Please design the frame of a reed valve block for a two-stroke outboard. It carries the sealing faces and bolts to the intake plate. Take the centre of its flat base as datum.

- Plate: two M6 bolts at 69 mm either side; opening 115 × 26 mm, long side on the bolt line.
- Sealing planes: two, starting 19.4 mm either side of the bolt line, leaning in 20 degrees, 51 mm long.
- On each plane: six petals at 20 mm pitch about the middle, with M3 × 8 screws 6.7 mm up from the base edge. Washer, stop and reed take 2.75 mm under the head, and clamping ends 11.3 mm up. Screws must bear on something that doesn't creep.
- Rubber, moulded on: 0.8 mm on the planes, 1.2 mm over the apex, with windows 15 × 32 mm from 16 mm up. Its mould needs edges to shut on.

Crankcase pressure is 0.5 bar from outside, at 100 °C in petrol and oil. Keep the passage above 16 cm² and the mass under 120 g. We need 60,000 a year.

The planes and the open base make a hollow wedge, and at 60,000 a year that is a die casting, in A380 aluminium to stay under 120 g. A core draws out of the base, and a slide leaves each face parallel to the base. The ports' lower ends lean to let it go.

Walls of 5 mm take M3 threads right through, with 4.7 mm of full thread. The room then narrows to 16.6 × 118 mm = 19.6 cm² below the ports. The end walls are 2.5 mm.

The rubber lies in a recess, with a 1.2 mm metal rim round it. Pads 9 mm wide stay full height under the screws and run 12 mm up, past the clamping. Ports of 13 × 30 mm leave 1 mm ledges for the mould. The ribs between them are 7 mm wide. Taken as a beam over the whole 51 mm face, each bears 0.05 × 20 × 51² / 8 = 325 N·mm at 0.5 bar; over 20.6 mm³ that is 16 MPa.

Ears 10 mm thick, flush with the base, take the bolts. Their holes are cored small and drilled to 6.6 mm.

The part in FreeCAD (millimetres):

```python
"""Cage."""

import FreeCAD as App
import Part
from FreeCAD import Vector
from math import cos, radians, sin, tan

LENGTH, FACE, APEX, SLOPE = 124, 51, 4, 20
END_DRAFT = 1
HEIGHT = FACE * cos(radians(SLOPE))
WIDTH = APEX + 2 * FACE * sin(radians(SLOPE))
WALL, END_WALL = 5, 2.5  # round the room inside, which is open at the base; the screws are tapped through the wall
ROOM_DRAFT, ROOM_R, ROOM_TOP_R = 1.5, 1, 1.5
BOLT_SPAN, BOLT_HOLE = 138, 6.6  # ISO 273 medium clearance for the engine's two M6 bolts
CORE_DRAFT = 3
EAR_W, EAR_T, EAR_ROOT, EAR_BLEND, EAR_EDGE, EAR_DRAFT = 13.5, 10, 25, 7, 1, 1.5
PITCH, PETALS = 20, 3  # petals of one reed; two reeds lie on each face
PORT_W, PORT_R, PORT_FROM, PORT_TO = 15, 2.5, 16, 48  # measured up the face
LEDGE = 1  # metal round each port, where the rubber mould shuts
SEAT_T, SEAT_NOSE = 0.8, 1.2  # rubber on the faces and over the apex
RIM, RIM_R, PAD_W = 1.2, 3, 9  # metal round the rubber and under each screw
PAD_TO = 12  # up the face: each pad runs on past the petal's clamp line
ROOT = 2.5  # from the cage's base edge to the root edge
HOLE_Y = 4.2
SCREW_D = 3
COUNTERSINK = 3.6  # the mouth of each tapped hole


def row(count, pitch):
    return [(i - (count - 1) / 2) * pitch for i in range(count)]


PORT_X = row(2 * PETALS, PITCH)
SCREW_Y = ROOT + HOLE_Y
FACES = [  # the second face repeats the first
    App.Placement(Vector(0, side * WIDTH / 2, 0), App.Rotation(90 + 90 * side, 0, 90 - SLOPE))
    for side in (1, -1)
]


def half_width(z, depth=0):
    """Half the wedge's width at height z, at a depth under its faces."""
    return WIDTH / 2 - z * tan(radians(SLOPE)) - depth / cos(radians(SLOPE))


def trapezoid(width, height, draft, foot=0):
    """Corners of a trapezoid that stands on its wide side at height foot."""
    top = width / 2 - height * tan(radians(draft))
    return [(-width / 2, foot), (width / 2, foot), (top, foot + height), (-top, foot + height)]


def along(points, start=-LENGTH / 2, end=LENGTH / 2):
    """A section of the cage, extruded from start to end; by default over the cage's length."""
    corners = [Vector(start, y, z) for y, z in points]
    return Part.Face(Part.makePolygon(corners + corners[:1])).extrude(Vector(end - start, 0, 0))


def across(points):
    """A side view, extruded across the cage."""
    corners = [Vector(x, -WIDTH, z) for x, z in points]
    return Part.Face(Part.makePolygon(corners + corners[:1])).extrude(Vector(0, 2 * WIDTH, 0))


def seat_layer():
    """The layer over faces and apex that is a recess in the cage and rubber in the seat."""
    layer = along(trapezoid(WIDTH, HEIGHT, SLOPE)).cut(
        along(trapezoid(2 * half_width(0, SEAT_T), HEIGHT - SEAT_NOSE, SLOPE))
    )
    # metal pads carry the screws' load and the petals' roots
    pad_top = PAD_TO * cos(radians(SLOPE))
    pad = Part.makeBox(PAD_W, 2 * WIDTH, 2 * pad_top, Vector(-PAD_W / 2, -WIDTH, -pad_top))
    pad = pad.makeFillet(RIM, [e for e in pad.Edges if abs(e.CenterOfMass.y) < 0.01])
    pads = [pad.translated(Vector(x, 0, 0)) for x in PORT_X]

    outline = across(trapezoid(LENGTH - 2 * RIM, HEIGHT, END_DRAFT, RIM))
    corners = [
        e for e in outline.Edges
        if abs(e.CenterOfMass.y) < 0.01 and e.CenterOfMass.z < RIM + 0.01
    ]
    outline = outline.makeFillet(RIM_R, corners).cut(pads)
    corners = [
        e for e in outline.Edges
        if abs(e.CenterOfMass.y) < 0.01
        and e.CenterOfMass.z < RIM + 0.01
        and abs(e.CenterOfMass.x) < PORT_X[-1] + PAD_W / 2 + RIM
    ]
    outline = outline.makeFillet(RIM, corners)
    return layer.common(outline)


def room():
    """The hollow behind the ports."""
    half = half_width(0, WALL)
    top = half / tan(radians(SLOPE))
    hollow = along([(-half, 0), (half, 0), (0, top)])
    ridge = [
        e for e in hollow.Edges
        if abs(e.CenterOfMass.x) < 0.01 and e.CenterOfMass.z > top - 0.01
    ]
    hollow = hollow.makeFillet(ROOM_TOP_R, ridge)
    hollow = hollow.common(across(trapezoid(LENGTH - 2 * END_WALL, HEIGHT, ROOM_DRAFT)))
    ends = [e for e in hollow.Edges if abs(e.CenterOfMass.x) > 1 and e.CenterOfMass.z > 0.1]
    return hollow.makeFillet(ROOM_R, ends)


def ports(face):
    """One face's six ports; they taper, and lean at the lower end, so that a slide draws out parallel to the base."""
    wide, long, deep = PORT_W - 2 * LEDGE, PORT_TO - PORT_FROM - 2 * LEDGE, WALL + SEAT_T
    taper, lean = deep * tan(radians(CORE_DRAFT)), deep * tan(radians(SLOPE + CORE_DRAFT))
    plug = Part.makeWedge(
        -wide / 2, 0, 0, lean, taper - wide / 2,
        wide / 2, deep, long, long - taper, wide / 2 - taper,
    )
    corners = [e for e in plug.Edges if abs(e.CenterOfMass.y - deep / 2) < 0.01]
    plug = plug.makeFillet(PORT_R - LEDGE, corners)
    plug = plug.rotated(Vector(0, 0, 0), Vector(1, 0, 0), -90)
    plug = plug.translated(Vector(0, PORT_FROM + LEDGE, -SEAT_T))
    plugs = Part.makeCompound([plug.translated(Vector(x, 0, 0)) for x in PORT_X])
    plugs.Placement = face
    return plugs


def ear_plate():
    """Both ears and the root between them; a blend leads from each ear's side to the root."""
    bolt_x, ear_y = BOLT_SPAN / 2, EAR_W / 2
    blend_x, blend_y = LENGTH / 2 - RIM + EAR_BLEND, ear_y + EAR_BLEND  # the blend's centre
    inset = EAR_T * tan(radians(EAR_DRAFT))
    origin, up = Vector(0, 0, 0), Vector(0, 0, 1)

    blends = [
        Part.makeCone(EAR_BLEND, EAR_BLEND + inset, EAR_T, Vector(x, y, 0))
        for x in (-blend_x, blend_x)
        for y in (-blend_y, blend_y)
    ]
    root = along(trapezoid(EAR_ROOT, EAR_T, EAR_DRAFT), -blend_x, blend_x).cut(blends)

    neck = along(trapezoid(EAR_W, EAR_T, EAR_DRAFT), blend_x, bolt_x)
    tip = Part.makeCone(ear_y, ear_y - inset, EAR_T, origin, up, 180)
    tip = tip.rotated(origin, up, -90).translated(Vector(bolt_x, 0, 0))
    ear = neck.fuse(tip)

    plate = root.multiFuse([ear, ear.rotated(origin, up, 180)]).removeSplitter()
    rounded = [
        e for e in plate.Edges
        if e.CenterOfMass.z > EAR_T - 0.01 and abs(e.CenterOfMass.x) > 1
    ]
    return plate.makeFillet(EAR_EDGE, rounded)


def cage_casting():
    """The cage before it is drilled: ears, wedge, recess, room and ports."""
    wedge = along(trapezoid(WIDTH, HEIGHT, SLOPE)).common(across(trapezoid(LENGTH, HEIGHT, END_DRAFT)))
    cage = ear_plate().fuse(wedge).removeSplitter()
    ends = [
        f for f in cage.Faces
        if isinstance(f.Surface, Part.Plane) and abs(f.normalAt(0, 0).x) > 0.99
    ]
    joints = [
        e for f in ends for e in f.Edges
        if 0.01 < e.CenterOfMass.z < EAR_T + 1 and abs(e.CenterOfMass.y) < EAR_ROOT / 2
    ]
    cage = cage.makeFillet(EAR_EDGE, joints).cut(seat_layer()).cut(room())
    for face in FACES:
        cage = cage.cut(ports(face))
    return cage


cage = cage_casting()
for x in row(2, BOLT_SPAN):
    cage = cage.cut(Part.makeCylinder(BOLT_HOLE / 2, EAR_T, Vector(x, 0, 0)))

down = Vector(0, 0, -1)
screw = Part.makeCylinder(SCREW_D / 2, 2 * WALL, Vector(0, 0, 0), down)  # runs out into the room
screw = screw.fuse(Part.makeCone(COUNTERSINK / 2, 0, COUNTERSINK / 2, Vector(0, 0, 0), down))
for face in FACES:
    screws = Part.makeCompound([screw.translated(Vector(x, SCREW_Y, 0)) for x in PORT_X])
    screws.Placement = face
    cage = cage.cut(screws)

result = cage
Part.show(result)
```
